A toaster's crumb tray needs a handle that closes its opening and lies flush with the end of the toaster. Take the tray's underside as height 0, and measure inward from the toaster's end face. The tray is 0.4 mm steel and begins at 7 mm; it has two 2.85 mm holes at 10.5 mm, 36 mm either side of the middle, side walls from 16.5 mm inward, and a gap 44 mm wide in its edge through which a finger comes up from below. The opening is 96 mm wide at the face and 91 mm wide 12 mm further in, and the case's edge passes above at 10 mm. The base's floor lies 1 mm below the tray and is cut away under that gap. A spring lets the tray go at 1 to 2 N. The handle stays merely warm, and 200,000 are made each year.

With a pull of a few newtons and little heat, plain polypropylene will do, injection moulded as a box open at the bottom, with 1.8 mm walls.

It is 90 mm wide and 16 mm deep, so it reaches back almost to the tray's walls, and its top stops 0.5 mm under the case. It closes the opening but for the flare, which leaves 3 mm open either side at the face, narrowing to 0.5 mm 12 mm further in. The lower part of the front is cut away up to 4 mm. A finger goes in under the front wall, through the gap in the tray, and pulls on the wall's inside, so nothing sticks out of the toaster.

Two 2.6 mm pegs pass through the tray and are heat-staked into 4.1 mm heads, which saves screws. The heads are 0.7 mm thick and so clear the base's floor by 0.3 mm. The 0.25 mm of room in the holes takes up moulding scatter over their 72 mm spacing. Bosses about 4.5 mm wide above the pegs seat on the sheet.

The model, in CadQuery:

```python
"""Tray grip.

The model's z = 0 is the tray's underside. Its x = 0 is the middle of the toaster's
length, so the end face lies at x = -183 and inward is +X.
SEAM, BAND_Z and TRAY_Z are heights above the table.
"""

import math

import cadquery as cq

LENGTH = 366
SEAM = 25
DRAFT = 1
BAND_Z = 19
GRIP_PEG_D = 2.6
TRAY_Y = 45
TRAY_Z = 15
TRAY_T = 0.4
GRIP_BACK = -167
GRIP_PEGS = [(-172.5, y) for y in (-36, 36)]


def block(size, z, height, draft=DRAFT, at=(0, 0)):
    """A round-cornered block that narrows from z on."""
    width, depth, radius = size
    profile = cq.Sketch().rect(width, depth).vertices().fillet(radius)
    return (
        cq.Workplane("XY", origin=(at[0], at[1], z))
        .placeSketch(profile)
        .extrude(height, taper=draft)
    )


def grown(size, by):
    return size[0] + 2 * by, size[1] + 2 * by, size[2] + by


def grip_body(inset):
    size = (GRIP_BACK + LENGTH / 2, 2 * TRAY_Y, 2.5)
    return block(grown(size, -inset), TRAY_T, SEAM - TRAY_Z - TRAY_T - 0.5 - inset, at=(GRIP_BACK - size[0] / 2, 0))


def finger_room():
    top = BAND_Z - TRAY_Z
    flare = 5 * math.tan(math.radians(3))
    return (
        cq.Workplane("XZ")
        .polyline(
            [
                (-LENGTH / 2 - 6, top),
                (-LENGTH / 2 + 6, top),
                (-LENGTH / 2 + 6 + flare, top - 5),
                (-LENGTH / 2 - 6 - flare, top - 5),
            ]
        )
        .close()
        .extrude(TRAY_Y + 4, both=True)
    )


def grip_peg(staked):
    """A post that narrows downwards to a shoulder on the tray, with a peg through it."""
    top_r = 4.6 / 2
    shoulder_r = top_r - (8 - TRAY_T) * math.tan(math.radians(0.5))
    end = 0 if staked else -1.7
    peg = (
        cq.Workplane("XZ")
        .polyline(
            [
                (0, end),
                (GRIP_PEG_D / 2, end),
                (GRIP_PEG_D / 2, TRAY_T),
                (shoulder_r, TRAY_T),
                (top_r, 8),
                (0, 8),
            ]
        )
        .close()
        .revolve(360, (0, 0, 0), (0, 1, 0))
    )
    if staked:
        peg = peg.union(cq.Workplane("XY").circle(4.1 / 2).extrude(-0.7))
    return peg


staked = True

result = grip_body(0).cut(grip_body(1.8)).cut(finger_room())
for x, y in GRIP_PEGS:
    result = result.union(grip_peg(staked).translate((x, y, 0)))
```
